The lifting screw of a measuring head hangs from two small ball bearings; this block holds them. Origin: screw axis, at the height of the column's threads; y back, z up, mm.

- Column plate: face at y 14.5, M4 threads at x ±16, z 0.
- Bearings: two of type 626, 19 outside, 6 wide, stacked from z −3 to z 9. Only their outer rings may touch the block.
- A cap, 27 square, closes them at z 9; it has holes for M2.5 at x ±9.5, y ±9.5.
- Below, a rubber buffer ring, 24 across, needs a flat face at z −9. The head can push up on it with 340 N.
- The block stands in a window 44 wide. The carriage passes at y −15.5.
- The screw pulls down with 400 N when the motor stalls, and with an estimated 1.0 kN if the head drops through its play. It pushes up with 85 N.
- Yearly quantity: 120.

The largest force pulls the screw down, so the bearings sit in a bore that is open at the top and stand on a solid ledge; the cap only has to hold the 85 N upward.

The block is milled from 6061-T6. The 19 mm seat is bored 12 mm deep, the height of both bearings. Below it a 16 mm hole leaves a ledge 1.5 mm wide, which carries the outer ring and stays clear of the inner one. In the estimated drop it sees 1000 / (π/4 x (19² − 16²)) = 12 MPa. The floor under it is 6 mm thick and gives the buffer its face.

The block is 43.8 mm wide, for 0.1 mm of play on each side of the window, and 28.5 mm deep, which leaves 1.5 mm to the carriage. The heads of its two M4 screws are therefore sunk 5.5 mm.

These screws sit 9 mm above the lower edge, about which the load tips the block: 1000 x 14.5 / 9 = 1.6 kN, or 0.8 kN each.

The model, in CadQuery:

```python
"""Thrust block. The brief's origin lies at x 0, y 56.5, z 235 here."""

import math
import cadquery as cq

PITCH = {2: 0.4, 2.5: 0.45, 3: 0.5, 4: 0.7, 5: 0.8, 6: 1, 8: 1.25}
CLEARANCE = {2: 2.4, 2.5: 2.9, 3: 3.4, 4: 4.5, 5: 5.5, 6: 6.6, 8: 9}
COUNTERBORE = {2: 4.5, 2.5: 5, 3: 6, 4: 8, 5: 10, 6: 11, 8: 15}
COLUMN_Y = (71, 88)
BED_Y = 42
BED_WINDOW_HALF = 22
SCAN_BEARING_D = 19
BEARING_PASS = 16
THRUST_SEAT = 12
SCAN_Y = 56.5
THRUST_BLOCK_Z = (226, 244)
BLOCK_SCREW_X = 16
THRUST_CAP_SCREWS = 9.5


def tan(degrees):
    return math.tan(math.radians(degrees))


def tap(m, depth):
    """Blind threads, with the core drilled three pitches further."""
    core = (m - PITCH[m]) / 2
    core_depth = depth + 3 * PITCH[m]
    return (
        cq.Workplane("XZ")
        .polyline([
            (0, 0),
            (m / 2, 0),
            (m / 2, -depth),
            (core, -depth),
            (core, -core_depth),
            (0, -core_depth - core / tan(59)),
        ])
        .close()
        .revolve(360, (0, 0), (0, 1))
        .val()
    )


BLOCK_FRONT = BED_Y + 0.5
BLOCK_HALF = BED_WINDOW_HALF - 0.1

front = cq.Workplane("XZ", origin=(0, BLOCK_FRONT, sum(THRUST_BLOCK_Z) / 2))
top = cq.Workplane("XY", origin=(0, SCAN_Y, THRUST_BLOCK_Z[1]))
cap_thread = tap(2.5, 6)

housing = (
    cq.Workplane("XY", origin=(-BLOCK_HALF, BLOCK_FRONT, THRUST_BLOCK_Z[0]))
    .box(
        2 * BLOCK_HALF,
        COLUMN_Y[0] - BLOCK_FRONT,
        THRUST_BLOCK_Z[1] - THRUST_BLOCK_Z[0],
        centered=False,
    )
    .copyWorkplane(front)
    .pushPoints([(-BLOCK_SCREW_X, 0), (BLOCK_SCREW_X, 0)])
    .cboreHole(CLEARANCE[4], COUNTERBORE[4], 5.5)
    .copyWorkplane(top)
    .pushPoints([(0, 0)])
    .cboreHole(BEARING_PASS, SCAN_BEARING_D, THRUST_SEAT)  # two bearings 626
    .copyWorkplane(top)
    .rarray(2 * THRUST_CAP_SCREWS, 2 * THRUST_CAP_SCREWS, 2, 2)
    .eachpoint(lambda loc: cap_thread.moved(loc), combine="cut")
)

result = housing
```
